- Closes the open end of a steel tube on a TV mount and gives a stop screw something to bite in.
- Datum: the tube's end.
- Tube: 30 x 15 mm outside, 1.5 mm wall, 1.6 mm corner radius.
- Screw: 3.5 x 9.5 mm tapping screw, through the middle of one 30 mm wide wall, 9 mm in from the end. Its head stays outside, where a sliding rail may knock against it.
- Rails are slid on before the plug is fitted, and it goes in by hand.
- Visible from the side; indoor use.
- Four in each mount: 120,000 a year.

The screw keeps the plug in, so it needs no grip of its own. It slips in with 0.2 mm to spare on each side, which also absorbs some powder coat.

It is moulded in polypropylene, which takes a tapping screw without cracking. A 1 mm cap matches the tube's outline, corners included. Behind it two legs, 1.4 mm thick and 12 mm long, run along the tube's short sides and keep the plug square.

A cross web joins the legs 9 mm in. In its middle is a 7 mm boss with a 2.8 mm bore right through, in line with the screw. After the tube's wall the screw reaches nearly 8 mm into the boss. Its tapered point takes up some 3 mm of that, which leaves about 5 mm to bite. Thin legs and a web, rather than a solid block, keep the sections fairly even and avoid deep sink marks. The legs are thicker than the cap, though, so a faint sink line may still show on its face over each leg. The sides have 1 degree of draft.

CAD program (FreeCAD, mm):

```python
"""End plug."""

import math

import FreeCAD as App
import Part
from FreeCAD import Vector

TUBE_WALL = 1.5
TUBE_R = 1.6
BAR_L = 658
BAR_H = 30
BAR_W = 15
STOP_Y = 320
STOP_PILOT = 2.8
PLUG_FLANGE, PLUG_L, PLUG_WALL, PLUG_BOSS = 1, 12, 1.4, 7


def outline(x, inset):
    """The plug's section at x, drawn in by inset all round."""
    outer, inner = h / 2 - inset, h / 2 - PLUG_WALL + inset
    bottom, top = -PLUG_L + inset, PLUG_FLANGE / 2 - inset
    web, boss = PLUG_WALL / 2 - inset, PLUG_BOSS / 2 - inset
    y = math.sqrt(boss**2 - web**2)
    z = screw[1]
    upper = [
        Vector(x, outer, bottom),
        Vector(x, outer, top),
        Vector(x, inner, top),
        Vector(x, inner, z + web),
        Vector(x, y, z + web),
    ]
    lower = [
        Vector(x, -y, z + web),
        Vector(x, -inner, z + web),
        Vector(x, -inner, top),
        Vector(x, -outer, top),
        Vector(x, -outer, bottom),
        Vector(x, -inner, bottom),
        Vector(x, -inner, z - web),
        Vector(x, -y, z - web),
    ]
    end = [
        Vector(x, y, z - web),
        Vector(x, inner, z - web),
        Vector(x, inner, bottom),
        Vector(x, outer, bottom),
    ]
    edges = Part.makePolygon(upper).Edges
    edges.append(Part.Arc(upper[-1], Vector(x, 0, z + boss), lower[0]).toShape())
    edges += Part.makePolygon(lower).Edges
    edges.append(Part.Arc(lower[-1], Vector(x, 0, z - boss), end[0]).toShape())
    edges += Part.makePolygon(end).Edges
    return Part.Wire(edges)


# It slips into the bar, and the stop screw runs into its boss
w, h = BAR_W - 2 * TUBE_WALL - 0.4, BAR_H - 2 * TUBE_WALL - 0.4
screw = (0, STOP_Y - BAR_L / 2)
draft = w / 2 * math.tan(math.radians(1))
half = Part.makeLoft([outline(0, 0), outline(w / 2, draft)], True)
pilot = Part.makeCylinder(STOP_PILOT / 2, w, Vector(0, *screw), Vector(1, 0, 0))
half = half.cut(pilot)
flange = Part.makeBox(BAR_W, BAR_H, PLUG_FLANGE, Vector(-BAR_W / 2, -BAR_H / 2, 0))
corners = [e for e in flange.Edges if abs(e.tangentAt(e.FirstParameter).z) > 0.99]
flange = flange.makeFillet(TUBE_R, corners)

result = half.fuse(half.mirror(Vector(0, 0, 0), Vector(1, 0, 0))).fuse(flange)
Part.show(result)
```
